House a thermal camera beside a tilting head, in the rain. Datum: the tilt axis at the pod's middle, front ahead.

- Camera: 45 wide, 60 long, 52 high, from 14 to 74 ahead, its lens to 87, on a 15 mm bar on the pod's floor. Its M4 screws come up from below, 30 and 66 ahead.
- Ends: flat plates, 94 × 114 with 8 mm corners, on foam. M3 × 16 screws pass 7 mm of plate and gap, at ±41.5 by ±40.
- Inner side: a hub inside the pod, with a 27.9 mm spigot through the wall and four M4 threads on a 38 circle at 45°. The head is close, so nothing may stand proud.
- Top: a sun shield, 216 long, on M4 screws at ±70 along the middle line and ±28 across.

A passer-by may shove the pod with 210 N. Cables and a drying pack go behind it. 100 a year.

The section is the same from front to back, so the pod is a sawn length of an extruded 6063-T6 profile, powder coated. There is no seam to leak, but the ends need foam, and every hole through the walls needs a seal too. The hub's spigot and face are set in liquid gasket, and all screws go in with sealing thread locker. The two under the floor pass through plain holes, so they also get liquid gasket under their heads.

The outside matches the plates, 94 × 114 mm. Walls are 4 mm, wide enough to bear the foam. Four ribs run along the inside at ±40 mm height and give the end screws metal; they are tapped M3, 11 deep, and the screws reach in 9.

It is 176 mm long: 88 ahead of the axis just covers the lens, and the same length behind helps balance. The camera ends 14 mm ahead of the axis, so the rear half stays free for cables and the drying pack.

The inner side has a 28 mm hole for the hub's spigot and four countersunk 4.5 mm holes, so the heads lie flush. The 28 mm hole and all threads are plugged for coating: even 0.06 mm of powder a side would leave 27.88 mm, too tight for the 27.9 mm spigot. A 210 N push on the far side, 94 mm out, pulls each of two screws with about 210·94/(2·27) = 370 N, little for M4. The top has four M4 threads and the floor two 4.5 mm holes.

The model, in build123d:

```python
"""Thermal pod."""

import math
from build123d import *

POD_W = 94
POD_H = 114
POD_BOLT = (41.5, 40)
POD_L = 176
POD_WALL = 4
POD_HUB_PCD = 38
SLED_BOLTS_Y = (-66, -30)
SHIELD_BOLTS = [(0, -70), (0, 70), (-28, 0), (28, 0)]
PITCH = {2: 0.4, 3: 0.5, 4: 0.7, 5: 0.8, 6: 1, 8: 1.25, 10: 1.5, 12: 1.75}
CLEAR = {2: 2.4, 3: 3.4, 4: 4.5, 5: 5.5, 6: 6.6, 8: 9, 10: 10.5}
SINK = {3: 6.9, 4: 9.2}  # for ISO 10642 heads
X, Y, Z = Vector(1, 0, 0), Vector(0, 1, 0), Vector(0, 0, 1)
SIDES = (-1, 1)
CUT = Mode.SUBTRACT


def tan(angle):
    return math.tan(math.radians(angle))


def at(point, axis=Z, x=None):
    """A place with its z along the axis."""
    return Plane(point, x_dir=x or (Y if abs(Vector(axis).X) > 0.9 else X), z_dir=axis).location


def circle(pcd, count, start=0):
    return [(pcd / 2 * math.cos(a), pcd / 2 * math.sin(a)) for a in (math.radians(start + 360 * k / count) for k in range(count))]


def corners(x, y):
    return [(s * x, t * y) for s in SIDES for t in SIDES]


def mirrored(half):
    return half + [(-x, *rest) for x, *rest in half[::-1] if x]


def outline(points, inset=0):
    """A polygon from (x, y) or (x, y, corner radius)."""
    face = Face(Wire.make_polygon([p[:2] for p in points]))
    for x, y, *radius in points:
        if radius and radius[0]:
            face = face.fillet_2d(radius[0], [face.vertices().sort_by_distance((x, y, 0))[0]])
    if inset:
        face = Face(face.outer_wire().offset_2d(-inset, Kind.INTERSECTION))
    return face if face.normal_at().Z > 0 else -face


def drill(places, d, depth, tap=False, sink=0):
    """Holes down from each place. tap: a blind thread, drilled deeper and to a point; sink: the countersink's diameter."""
    r = d / 2
    side = [(sink / 2, 0.2), (sink / 2, 0), (r, r - sink / 2)] if sink else [(r, 0.2)]
    side.append((r, -depth))
    if tap:
        core, deep = r - PITCH[d] / 2, depth + 2.5 * PITCH[d]
        side += [(core, -depth), (core, -deep), (0, -deep - core / tan(59))]
    else:
        side.append((0, -depth))
    bit = Solid.revolve(Plane.XZ * outline([(0, 0.2), *side]), 360, Axis.Z)
    with Locations(*places):
        add(bit, mode=CUT)


POD_HUB_BOLTS = circle(POD_HUB_PCD, 4, 45)
POD_R = 8


def pod_room():
    """The inside of the pod's section, with four ribs for the end screws."""
    x, z = POD_W / 2 - POD_WALL, POD_H / 2 - POD_WALL
    u, v = POD_BOLT
    upper = [(x, z, 4), (x, v + 4, 1), (u - 4, v + 4, 3), (u - 4, v - 4, 3), (x, v - 4, 1)]
    return mirrored(upper + [(a, -b, r) for a, b, r in upper[::-1]])


inner_side = -1

with BuildPart() as pod:
    with BuildSketch(Plane.XZ):
        RectangleRounded(POD_W, POD_H, POD_R)
        add(outline(pod_room()), mode=CUT)
    extrude(amount=POD_L / 2, both=True)
    side = at((inner_side * POD_W / 2, 0, 0), inner_side * X)
    drill([side], 28, POD_WALL + 1, sink=29)
    drill([side * Pos(*p) for p in POD_HUB_BOLTS], CLEAR[4], POD_WALL + 1, sink=SINK[4])
    drill([at((x, s * POD_L / 2, z), s * Y) for s in SIDES for x, z in corners(*POD_BOLT)], 3, 11, tap=True)
    drill([(*p, POD_H / 2) for p in SHIELD_BOLTS], 4, POD_WALL + 1)
    drill([at((0, y, -POD_H / 2), -Z) for y in SLED_BOLTS_Y], CLEAR[4], POD_WALL + 1)

result = pod.part
```
